Three building cables, 7 mm thick each, enter a steel box as one bundle. This part must take any pull on them before it reaches the fibres: 100 N along the cables.

Datum: midway between two M4 tapped holes in the back wall, 14 mm apart in the direction of the cables. The bundle runs parallel to that line, 40 mm to one side, with its centre 30 mm above the wall. Other bundles are thicker or thinner, so the distance to the side should adjust by several millimetres. The cables are held with standard ties 4.6 mm wide, which an installer must be able to thread from the front.

Along the cables, 17 mm is free toward the entry and 21 mm the other way. Dry indoor use, 2,000 a year.

An angle is the simplest shape that brings a tying face up beside the bundle. It is laser cut from 2.5 mm DC01, bent once, tumbled so that no edge cuts a cable, and zinc plated.

The upright is 38 mm high and 28 wide. The pull acts in its plane: 100 N x 30 mm on a 2.5 x 28 section gives 9 MPa. A slot of 13 x 3 mm, centred 20 mm up, takes two ties side by side; they loop over the top edge and hold the bundle at its own height.

The foot is 43 mm long, with two 4.5 x 20 mm slots. They let the upright's face stand 22.5 to 38.5 mm from the screws, to suit the bundle.

The slots have a price. The pull also tries to turn the bracket, with 100 x 40 / 14 = 286 N at each screw along its slot. Only friction resists that. With two rubbing faces at 0.15, each screw needs about 950 N of tension, and I ask for 1.2 kN. This is to be tested.

The model, in OpenSCAD:

```openscad
// Cable bracket. x = 0 is the face of the upright that the cables are tied to.

$fn = 96;

CORNER = 3;
PAIR_PITCH = 14;
M4_CLEAR = 4.5;
BRACKET_L = 43;
BRACKET_W = 28;
BRACKET_H = 38;
BRACKET_T = 2.5;
SLOT_L = 20;
SLOT_W = M4_CLEAR;
SLOT_X = -30.5;
TIE_SLOT = [13, 3];
TIE_SLOT_Z = 20;
TIE_SLOT_Y = -5;
eps = 0.01;

function arc(c, r, from, to, n = $fn / 4) =
    [for (i = [0:n]) let (a = from + (to - from) * i / n) c + r * [cos(a), sin(a)]];

// Section of a bent sheet, with an inside bend radius of BRACKET_T
module section() {
    bend = [-2 * BRACKET_T, 2 * BRACKET_T];
    polygon(concat(
        [[-BRACKET_L, 0]],
        arc(bend, 2 * BRACKET_T, -90, 0),
        [[0, BRACKET_H], [-BRACKET_T, BRACKET_H]],
        arc(bend, BRACKET_T, 0, -90),
        [[-BRACKET_L, BRACKET_T]]
    ));
}

// Waste outside a rounded corner that has its tip at the origin
module corner_waste(r) {
    linear_extrude(BRACKET_T + 2 * eps)
        difference() {
            translate([-eps, -eps]) square(r + eps);
            translate([r, r]) circle(r);
        }
}

module bracket() {
    difference() {
        rotate([90, 0, 0])
            linear_extrude(BRACKET_W, center = true)
                section();

        for (m = [0, 1]) mirror([0, m, 0]) {
            translate([-BRACKET_L, -BRACKET_W / 2, -eps])
                corner_waste(CORNER);
            translate([-BRACKET_T - eps, -BRACKET_W / 2, BRACKET_H])
                rotate([0, 90, 0])
                    corner_waste(CORNER / 2);
        }
    }
}

module slots() {
    for (y = [-1, 1] * PAIR_PITCH / 2)
        translate([SLOT_X, y, -eps])
            linear_extrude(BRACKET_T + 2 * eps)
                hull()
                    for (x = [-1, 1] * (SLOT_L - SLOT_W) / 2)
                        translate([x, 0]) circle(d = SLOT_W);
}

module tie_slot() {
    translate([0, TIE_SLOT_Y, TIE_SLOT_Z])
        cube([2 * BRACKET_T + 2 * eps, TIE_SLOT[0], TIE_SLOT[1]], center = true);
}

difference() {
    bracket();
    slots();
    tie_slot();
}
```
